- The moving part of a small air valve that tells a pump's main valve when to reverse.
- Datum: middle of its sleeve, which has a 10 mm bore and is 41 mm long.
- Rows of sleeve holes: supply at 0 and exhausts at ±13, all 1 mm across; signals at ±6.5, 1.5 mm across.
- Loose pins push it from either end. Their flat heads stop 29 mm from the middle, and it needs 4 mm of travel each way.
- Each signal must be joined to supply or exhaust in turn. An exhaust may open only after the supply has changed sides, wherever the spool is left.
- It must stay put between pushes, without springs.
- It must stand out of its sleeve at both ends at all times, so that the valve lifts out between the pins.
- 8.6 bar, damp air; 4,000 a year.

The pins' stops and the travel give the length: 2 × (29 − 4) = 50 mm. At the end of its travel the spool still stands 0.5 mm out of the sleeve.

Three O-rings do the sealing, and their friction holds the spool between pushes. One sits in the middle and the others at ±12.25 mm. Squeezed in the bore, each ring bears over a width of about 0.6 mm. The exhaust holes are at 13 and begin at 12.5, so the spool must be about 12.5 + 0.3 − 12.25 = 0.55 mm past its middle before one opens. By then the supply has changed sides: the middle ring shuts its holes off from the old side at about 0.5 − 0.3 = 0.2 mm.

The rings are a bought size, 6.9 x 1.8, in grooves with a 6.9 mm root. In the 10 mm bore that squeezes them by 14 %, enough to seal and still easy to push. They cross only the 1 mm holes, about half a cord wide.

Between the rings the spool is waisted to 6.5 mm, so air can pass along it. It is turned from 303 stainless bar, which stands the damp, to 9.94 mm across, with chamfered ends.

The part in OpenSCAD (millimetres):

```openscad
// Pilot spool.

$fn = 96;

PILOT_PITCH = 6.5;
LINER_END = 20.5;
PILOT_RING_ROOT = 6.9;
PILOT_GROOVE = 2.15;
SHUTTLE_D = 9.94;
SHUTTLE_TRAVEL = 8;
SHUTTLE_WAIST = 6.5;
SHUTTLE_LAND = 1.9;
SHUTTLE_CHAMFER = 0.5;
OVERLAP = 0.75;  // an exhaust opens, and the main spool shifts, only once the supply has changed sides: wherever the pilot is left, no air blows through
SHUTTLE_RINGS = [for (k = [-1, 0, 1]) k * (2 * PILOT_PITCH - OVERLAP)];
SHUTTLE_WAISTS = [SHUTTLE_RINGS[0] / 2, SHUTTLE_RINGS[2] / 2];
SHUTTLE_WAIST_L = SHUTTLE_RINGS[2] - 2 * SHUTTLE_LAND;
SHUTTLE_END = LINER_END + SHUTTLE_TRAVEL / 2 + 0.5;  // always proud of its sleeve, so that the valve lifts out between the pins
eps = 0.01;

// Rings about z that turn grooves into a body.
module grooves(places, width, root, outside) {
    for (z = places)
        translate([0, 0, z])
            difference() {
                cylinder(r = outside, h = width, center = true);
                cylinder(d = root, h = width + 2 * eps, center = true);
            }
}

module spool() {
    difference() {
        hull() {
            cylinder(d = SHUTTLE_D, h = 2 * (SHUTTLE_END - SHUTTLE_CHAMFER), center = true);
            cylinder(d = SHUTTLE_D - 2 * SHUTTLE_CHAMFER, h = 2 * SHUTTLE_END, center = true);
        }
        grooves(SHUTTLE_WAISTS, SHUTTLE_WAIST_L, SHUTTLE_WAIST, SHUTTLE_D);
        grooves(SHUTTLE_RINGS, PILOT_GROOVE, PILOT_RING_ROOT, SHUTTLE_D);
    }
}

spool();
```
